Each of a robot's four compartments has a hinged door that must keep dust and splashes out. Needed: 1,200 seals a year.

- The seal sits on a flat stainless front round an opening of 244 x 360 with 12 mm corners. Datum: the opening's middle.
- The shut door's flat steel inner face stands 6 mm before the front. It reaches at least 138 mm to the hinge side and 187 mm up and down.
- On the other side a lock slot begins 135 mm from the middle.
- The hinge's axis is 194 mm from the middle, and the latch 147 mm on the other side.
- The seal may load the latch with 15 N at most, so that doors shut with a light push.
- Goods are drawn across its inner edge, and it is wiped daily.

The latch's 15 N rules out a firm seal. Soft open-cell foam is light enough, but squeezed by only 25% it soaks up water and lets it through, and it holds what it is wiped with. Closed-cell foam is no way out: in a ring 6 mm wide, a common soft grade presses with 14 kPa or more at 25%, which is 58 N at the latch.

So the seal is a hollow ring of silicone, 8 mm high and wide, which the door squeezes to the 6 mm gap. Its crest is round, and so are its lower corners, which leaves a flat foot 4 mm wide and lets the sides give. With a 0.5 mm wall of 30 Shore A (about 1.1 MPa), bending of the wall takes about 0.011 N per mm. The ring is about 1,219 mm round, so it pushes with 13 N in all. Its middle is 194 mm from the hinge and the latch 341 mm, which leaves 13 × 194 / 341 = 7.4 N at the latch. A 0.6 mm wall of 40 Shore A, stuck down in the same way, would push with about 37 N, or 21 N at the latch.

Shut-in air would stiffen the ring, so a 1.5 mm vent in the middle of each upright side lets it out into the compartment. No vent faces the splashes, or opens upward to catch water.

The inner outline is 246 x 362 mm with 13 mm corners. It stands 1 mm back from the opening, so goods don't catch it. The outer outline, 262 x 378 mm, ends 4 mm before the lock slot. The crest lies 127 mm to each side of the middle and 185 mm up and down, so it meets the door's flat face.

Four extruded lengths are joined by hollow corners that are moulded onto their ends, so there is no glued joint to open. Each corner's core comes out through a slit in the foot, which the tape then shuts; the slits aren't drawn. The foot is stuck down with double-sided tape, 4 mm wide, that has silicone adhesive on the seal's side, for acrylic adhesive doesn't hold on silicone. A worn ring is peeled off and replaced.

The part in CadQuery (millimetres):

```python
"""Door gasket."""

import cadquery as cq

OPENING = (244, 360)
OPENING_R = 12
GASKET_W = 8
GASKET_T = 8
GASKET_INSIDE = (OPENING[0] + 2, OPENING[1] + 2, OPENING_R + 1)
GASKET = (GASKET_INSIDE[0] + 2 * GASKET_W, GASKET_INSIDE[1] + 2 * GASKET_W, GASKET_INSIDE[2] + GASKET_W)
GASKET_WALL = 0.5  # silicone, 30 Shore A; a thicker or harder wall loads the latch
CREST_R, FOOT_R = 3.8, 2  # the foot's flat is 4 wide, for the tape
VENT_D, VENT_Z = 1.5, 3


def bulb(sink=0):
    """The seal's outside, or the hollow that lies sink inside it."""
    base = cq.Workplane("XY", origin=(0, 0, sink))
    height = GASKET_T - 2 * sink
    inside = (
        base.rect(GASKET_INSIDE[0] + 2 * sink, GASKET_INSIDE[1] + 2 * sink)
        .extrude(height)
        .edges("|Z")
        .fillet(GASKET_INSIDE[2] + sink)
    )
    return (
        base.rect(GASKET[0] - 2 * sink, GASKET[1] - 2 * sink)
        .extrude(height)
        .edges("|Z")
        .fillet(GASKET[2] - sink)
        .cut(inside)
        .faces(">Z")
        .edges()
        .fillet(CREST_R - sink)
        .faces("<Z")
        .edges()
        .fillet(FOOT_R - sink)
    )


# one vent through the inner wall of each upright side
vents = (
    cq.Workplane("YZ", origin=(0, 0, VENT_Z))
    .circle(VENT_D / 2)
    .extrude(GASKET_INSIDE[0] / 2 + 2 * GASKET_WALL, both=True)
)

result = bulb().cut(bulb(GASKET_WALL)).cut(vents)
```
